- Transmits a servo's torque to a hollow drive shaft in a robot's forearm.
- Datum: the shaft's axis, and the end face of the driving pinion's teeth (z = 0).
- Pinion: module 2.5, 36 teeth, 20°, from z = 0 to 16, axis 110 mm away.
- Shaft: 40 mm involute spline, module 1, 38 teeth, 20°, from z = 0 to 42. It slides in blind when the forearm is fitted.
- Support: one ball bearing 50 × 80 × 16, from z = 22 to 38. Its housing turns too.
- Other wheels turn below z = −4 and above z = 23. A neighbouring hub stays outside a radius of 91 mm.
- Torque: 62 N·m peak; up to 2,080 rpm.
- Runs in grease. 150 a year.

Centre distance and pinion fix the teeth: 2 × 110 / 2.5 − 36 = 52, so the tip diameter is 135 mm. The face is 16 mm, like the pinion's. At 62 N·m the tooth force is 0.95 kN and the root stress about 60 MPa, so wear decides rather than strength. Hence 16MnCr5, turned, hobbed, broached, case hardened and ground.

Everything sits on one hub, because only one bearing carries the wheel. A 56 mm shoulder from z = 16 to 22 sets the bearing's place. Beyond it a ground journal, 50.008 mm across, holds the inner ring tightly.

The internal spline runs through the full 38 mm. This gives the shaft a long guide, and leaves nearly 5 mm of wall under the journal. Chamfered ends help the shaft to find its way in blind.

CAD program (CadQuery, mm):

```python
"""J5 wheel."""

import math
import cadquery as cq


def polar(r, degrees):
    return r * math.cos(math.radians(degrees)), r * math.sin(math.radians(degrees))


def involute(module, teeth, backlash, angle=20, tip=1, root=1.25, steps=4):
    """Points up one flank, as (radius, degrees from the tooth's middle)."""
    pitch = module * teeth / 2
    base, low, high = pitch * math.cos(math.radians(angle)), pitch - root * module, pitch + tip * module
    roll = lambda r: math.tan(a := math.acos(min(base / r, 1))) - a
    half = (math.pi * module / 2 - backlash) / (2 * pitch) + roll(pitch)
    first = max(base, low + 0.25 * module)
    flank = [(r, math.degrees(half - roll(r))) for r in (first + (high - first) * k / steps for k in range(steps + 1))]
    return [(low, flank[0][1] + math.degrees(0.12 * module / low)), *flank]


def gear_outline(module, teeth, z):
    """Involute teeth of 20 degrees, the first on +x."""
    foot, *flank = involute(module, teeth, BACKLASH * module, tip=1.1, steps=2)
    at = lambda p, k, side: polar(p[0], 360 * k / teeth + side * p[1])
    wire = cq.Workplane("XY", origin=(0, 0, z)).moveTo(*at(foot, 0, -1))
    for k in range(teeth):
        wire = (
            wire.lineTo(*at(flank[0], k, -1))
            .threePointArc(at(flank[1], k, -1), at(flank[2], k, -1))
            .lineTo(*at(flank[2], k, 1))
            .threePointArc(at(flank[1], k, 1), at(flank[0], k, 1))
            .lineTo(*at(foot, k, 1))
        )
        if k < teeth - 1:
            wire = wire.lineTo(*at(foot, k + 1, -1))
    return wire.close()


def spline_corners(d):
    """The hub of an involute spline of module 1 on a shaft of diameter d."""
    flank = involute(1, d - 2, -0.14, tip=1.1, root=1, steps=2)
    return [polar(r, 360 * k / (d - 2) + side * a) for k in range(d - 2) for side, points in ((-1, flank), (1, flank[::-1])) for r, a in points]


BACKLASH = 0.06  # of the module, on each gear
WRIST_MODULE = 2.5
TEETH = 52
FACE = 16
SHAFT = 40
K5 = 0.004
LENGTH = 38
CHAMFER = 0.5

tip = WRIST_MODULE * (TEETH + 2) / 2
bore = SHAFT / 2 - 2.05
seat = 25 + K5

blank = (
    cq.Workplane("XZ")
    .polyline([
        (bore, CHAMFER),
        (bore + CHAMFER, 0),
        (tip - CHAMFER, 0),
        (tip, CHAMFER),
        (tip, FACE - CHAMFER),
        (tip - CHAMFER, FACE),
        (28, FACE),
        (28, 22),
        (seat, 22),
        (seat, LENGTH - CHAMFER),
        (seat - CHAMFER, LENGTH),
        (bore + CHAMFER, LENGTH),
        (bore, LENGTH - CHAMFER),
    ])
    .close()
    .revolve(360, (0, 0, 0), (0, 1, 0))
)
teeth = gear_outline(WRIST_MODULE, TEETH, -1).extrude(LENGTH + 2)
spline = cq.Workplane("XY", origin=(0, 0, -1)).polyline(spline_corners(SHAFT)).close().extrude(LENGTH + 2)

result = blank.intersect(teeth).cut(spline)
```
